On the left of an exoskeleton's back, two 9.5 mm round ribs that carry the wearer's corset end side by side and must move 40 mm outward together to suit his trunk. Measured from the middle of the back and up from the hip axis, the ribs take M4 screws at x = 70 and 58, y = 462, with their backs 4.76 mm in front of the back plate, and the plate offers one M4 thread at x = 76, y = 488, under a 12 mm washer. The ribs pull forward with about 80 N, a back pad leaves free only x above 50 below y = 478 and x above 27 from there to y = 498, and 100 are needed a year.

The gap between ribs and back plate fixes the thickness at 4.76 mm, so this is a flat laser-cut piece in 7075-T6, with its countersinks drilled in a jig.

One 5 mm slot gives the adjustment. Its end centres lie at x = 36 and 76, so the screw sits at the outer end when the ribs are in, and at the inner end when they are 40 mm out. The top of the piece is 54 mm wide to surround the slot.

Below it a 26 mm neck reaches down to the ribs. Their screws come from behind with countersunk heads, because the slide must lie flat on the back plate. The pull of 80 N acts 19 mm below the neck's root and bends it with about 15 MPa. The weakest place is the 4.5 mm strip below the slot, when the ribs are out: the pull then acts 28 mm outboard of the screw and 21 mm below the strip's middle. If the strip takes it alone, 132 MPa of bending and 83 of shear from the twist make about 195 together, and 7075-T6 yields above 450. The inner edges stay 1 to 2 mm clear of the pad.

The part in CadQuery (millimetres):

```python
"""Head slide left."""

import cadquery as cq

CLEAR = {2: 2.4, 2.5: 2.9, 3: 3.4, 4: 4.5, 5: 5.5, 6: 6.6, 8: 9}
SINK = 2.24  # ISO 10642 head over thread diameter
RIB_GAP = 12
RIB_TOP_Y = 70
RIB_TRAVEL = 40
SLIDE_T = 4.76
HEAD_SLIDE_SCREW = (76, 488)
RIB_TOP_SCREW = 462

RIB_HEADS = [(RIB_TOP_Y - gap, RIB_TOP_SCREW) for gap in (0, RIB_GAP)]

(x, y), inner, low = HEAD_SLIDE_SCREW, RIB_TOP_Y - RIB_GAP - 7, RIB_TOP_SCREW - 8

# corners (x, y, radius)
points = [
    (inner, low, 4),
    (RIB_TOP_Y + 7, low, 4),
    (x + 7, y - 7, 8),
    (x + 7, y + 7, 5),
    (x - RIB_TRAVEL - 7, y + 7, 5),
    (x - RIB_TRAVEL - 7, y - 7, 5),
    (inner, y - 7, 3),
]

part = (
    cq.Workplane("XY")
    .polyline([(px, py) for px, py, _ in points])
    .close()
    .pushPoints([(x - RIB_TRAVEL / 2, y)])
    .slot2D(RIB_TRAVEL + 5, 5)
    .extrude(SLIDE_T)
)
for px, py, radius in points:
    part = part.edges(cq.selectors.NearestToPointSelector((px, py, SLIDE_T / 2))).fillet(radius)

# Countersunk from below; local y runs along -Y on this plane
underside = cq.Workplane(cq.Plane(origin=(0, 0, 0), xDir=(1, 0, 0), normal=(0, 0, -1)))
part = (
    part.copyWorkplane(underside)
    .pushPoints([(px, -py) for px, py in RIB_HEADS])
    .cskHole(CLEAR[4], SINK * 4, 90)
)

result = part
```
